A small brushed motor drives the first wheel of a servo's gear train. Design the pinion for its shaft; 300,000 are needed a year.

Heights in mm from the motor's front face:

- shaft 1.0 across, end at 2.2, plain and round;
- motor's front boss 4.0 across, up to 0.5;
- mating wheel: 33 teeth of acetal, module 0.3, 20°, shift −0.6, axis 6.0 away, heights 1.0 to 1.8;
- fixed hood round the pinion: 3.3 bore, roof at 2.4.

The motor turns at up to 17,500 rpm, reverses constantly and stalls at 2.2 N mm. The pinion must not slip or work loose, and nothing may be added to the shaft's end.

With 33 teeth on a 6.0 mm centre distance at module 0.3, the pinion has 7 teeth. At 20° so few teeth are undercut unless the profile shift is at least (17 − 7) / 17 = 0.59; it is 0.6. Teeth of full height would then be 3.06 mm across, but their flanks already meet in a point at 3.0 mm. The tips are therefore cut down to 2.92 mm across, and clear the hood by 0.19 mm.

A plain round shaft leaves a press fit as the simplest hold. The bore is 0.985 mm, 0.015 mm tight. Brass keeps that grip, where a plastic this small would relax. C360 also turns and hobs cleanly, so blanks are turned and drilled from rod, then reamed and hobbed.

The pinion is 1.4 mm long, from height 0.7 to 2.1. It overlaps the wheel by 0.3 mm at each side and stands 0.2 mm off the motor's boss. The tooth force is only 2.2 / 0.99 = 2.2 N.

CAD program (FreeCAD, mm):

```python
"""Motor pinion. Pressed on the motor's shaft; z = 0 is its end toward the motor, 0.7 above the motor's front face"""

import FreeCAD as App
import Part
from FreeCAD import Vector
from math import acos, cos, pi, radians, sin, tan

STAGES = [(0.3, 7, 33, 0.8), (0.3, 9, 31, 0.9), (0.35, 8, 26, 1.8), (0.45, 8, 25, 3.3)]
PRESSURE_ANGLES, BACKLASH = (20, 22.5, 22.5, 22.5), 0.045
PINION_FORMS = [(0.6, 2.92, 1.96), (0.35, 3.44, 2.48), (0.25, 3.65, 2.56), (0.2, 4.67, 3.31)]
PINION_H = 1.4
PINION_PRESS = 0.015
MOTOR_SHAFT_D = 1.0
PINION_BORE = MOTOR_SHAFT_D - PINION_PRESS


def polar(radius, angle):
    return Vector(radius * cos(angle), radius * sin(angle), 0)


def spline(points):
    curve = Part.BSplineCurve()
    curve.interpolate(points)
    return curve.toShape()


def involute_teeth(module, teeth, pressure_angle, shift, tip_d, form_d):
    """Outline of a spur gear with a tooth on +X and half of the mesh's backlash; each root is one arc, tangent to both flanks."""
    alpha, step = radians(pressure_angle), 2 * pi / teeth
    base, tip, foot = module * teeth / 2 * cos(alpha), tip_d / 2, form_d / 2
    at_base = (pi / 2 + 2 * shift * tan(alpha) - BACKLASH / module / 2) / teeth + tan(alpha) - alpha
    start = max(base, foot)
    radii = [start + (tip - start) * (k / 5) ** 1.5 for k in range(6)]
    flank = [(r, at_base - tan(acos(base / r)) + acos(base / r)) for r in radii]
    inward = flank[0][1] - acos(base / start) + pi
    half_gap = step / 2 - flank[0][1]
    # radius to the deepest point of the root arc
    root = foot * cos(half_gap) - foot * sin(half_gap) * tan((inward - step / 2 - pi / 2) / 2)
    edges = []
    for k in range(teeth):
        rising, falling = ([polar(r, k * step + side * a) for r, a in flank] for side in (-1, 1))
        before, after, beyond = (polar(foot, k * step + a) for a in (-flank[0][1], flank[0][1], step - flank[0][1]))
        if foot < base:  # the flank is radial inside the base circle
            edges.append(Part.LineSegment(before, rising[0]).toShape())
        edges.append(spline(rising))
        edges.append(Part.Arc(rising[-1], polar(tip, k * step), falling[-1]).toShape())
        edges.append(spline(falling[::-1]))
        if foot < base:
            edges.append(Part.LineSegment(falling[0], after).toShape())
        edges.append(Part.Arc(after, polar(root, (k + 0.5) * step), beyond).toShape())
    return Part.Face(Part.Wire(edges))


def pinion_teeth(stage):
    module, teeth, _, _ = STAGES[stage]
    return involute_teeth(module, teeth, PRESSURE_ANGLES[stage], *PINION_FORMS[stage])


pinion = pinion_teeth(0).extrude(Vector(0, 0, PINION_H))
pinion = pinion.cut(Part.makeCylinder(PINION_BORE / 2, PINION_H))

result = pinion
Part.show(result)
```
